This piece closes the motor end of a hollow robot joint towards its strain wave gear. Heights count from the motor housing's front face, positive towards the gear.

- Housing: bore 60.05 mm, outside 80 mm.
- It holds the shaft's front bearing, 37 mm outside and 7 wide, from -8 to -1. A wave washer needs the 1 mm above that and pushes with 160 N.
- It holds a shaft seal, 32 mm outside, from 0 to 4, which keeps gear grease out of the motor.
- It centres the gear's rim, bore 62.4 mm, whose face lies at +3, and seals it with a 65 x 1 O-ring.
- Twelve M3 screws on a 74 mm circle pass through.
- Keep clear of the gear's moving diaphragm at +5.5, the windings (inside 45.6 mm, up to -6.5) and the rotor's face at -9.
- 240 a year.

Everything here is round and has to share one axis, so I turn it from 6061 aluminium, cutting the bearing seat and the pilot in one chucking. It is anodised afterwards.

A 3 mm flange lies between housing and gear. A 59.98 mm pilot enters the housing, and a 62.37 mm spigot enters the gear's rim. The spigot ends at +4.5, which leaves the diaphragm 1 mm.

The bearing sits in a 37.01 mm bore inside a thin neck. The neck is 40.8 mm across and reaches to -8, so it passes inside the windings with 2.4 mm to spare and stops 1 mm before the rotor. The step from this bore to the 32 mm seal bore lies at 0 and backs the wave washer.

The O-ring groove is 0.78 mm deep, which squeezes the 1 mm ring by about a fifth. It runs from 64.5 to 67.5 mm, between the spigot and the screw holes.

CAD program (FreeCAD, mm):

```python
"""Large bearing shield. Between housing and gear: it carries the front bearing and the shaft seal, and centres and seals the gear's rim.
+z points to the gear. z = 0 lies 4 behind the housing's front face, so a height counted from that face is z - 4."""

import math
import FreeCAD as App
import Part
from FreeCAD import Vector

gear, pcd, screws, spline = 80, 74, 12, 60
motor, bearing, seal, rim_o_ring = 60, 37, 32, 65
CASE_FLANGE = 4
GEAR_Z = 7
GEAR_PILOT = 1.5
FRONT_BEARING_Z = -4
SEAL_Z = 4
race = spline + 2.4  # the bore of the gear's rim


def polar(r, degrees):
    return r * math.cos(math.radians(degrees)), r * math.sin(math.radians(degrees))


def circle_of(pcd, count, start=0):
    return [polar(pcd / 2, start + 360 * k / count) for k in range(count)]


def chamfered(points):
    """The corners of an outline, with two in the place of each whose third number is negative."""
    out = []
    for before, p, after in zip(points[-1:] + points[:-1], points, points[1:] + points[:1]):
        cut = -p[2] if len(p) > 2 else 0
        out += [tuple(p[i] + (q[i] - p[i]) * cut / math.dist(p[:2], q[:2]) for i in (0, 1)) for q in (before, after)] if cut else [p]
    return out


def half_section(points):
    """The sketch of a round piece: (radius, z)."""
    corners = [Vector(r, 0, z) for r, z in chamfered(points)]
    return Part.Face(Part.makePolygon(corners + corners[:1]))


def turned(outline):
    return half_section(outline).revolve(Vector(0, 0, 0), Vector(0, 0, 1), 360)


def ring(bore, outside, z0, z1):
    return turned([(bore / 2, z0), (outside / 2, z0), (outside / 2, z1), (bore / 2, z1)])


CLEARANCE = {3: 3.4}


def o_ring_sizes(d):
    """Bore, outside and depth of the groove."""
    return d - 0.5, d + 2.5, 0.78


def o_ring_groove(d, z, way):
    bore, outside, depth = o_ring_sizes(d)
    return ring(bore, outside, z, z + depth * way)


seat, pilot, spigot, top = bearing / 2 + 0.005, motor / 2 - 0.01, race / 2 - 0.015, GEAR_Z + GEAR_PILOT
outline = [(seal / 2, top, -0.3), (spigot, top, -0.3), (spigot, GEAR_Z), (gear / 2 - 0.02, GEAR_Z), (gear / 2 - 0.02, CASE_FLANGE), (pilot, CASE_FLANGE),
           (pilot, 1.5, -0.4), (seat + 1.9, 1.5), (seat + 1.9, FRONT_BEARING_Z), (seat, FRONT_BEARING_Z, -0.4), (seat, SEAL_Z), (seal / 2, SEAL_Z)]

holes = [Part.makeCylinder(CLEARANCE[3] / 2, GEAR_Z - CASE_FLANGE + 2, Vector(x, y, CASE_FLANGE - 1))
         for x, y in circle_of(pcd, screws, 180 / screws)]

shield = turned(outline).cut(holes)
shield = shield.cut(o_ring_groove(rim_o_ring, GEAR_Z, -1))

result = shield.removeSplitter()
Part.show(result)
```
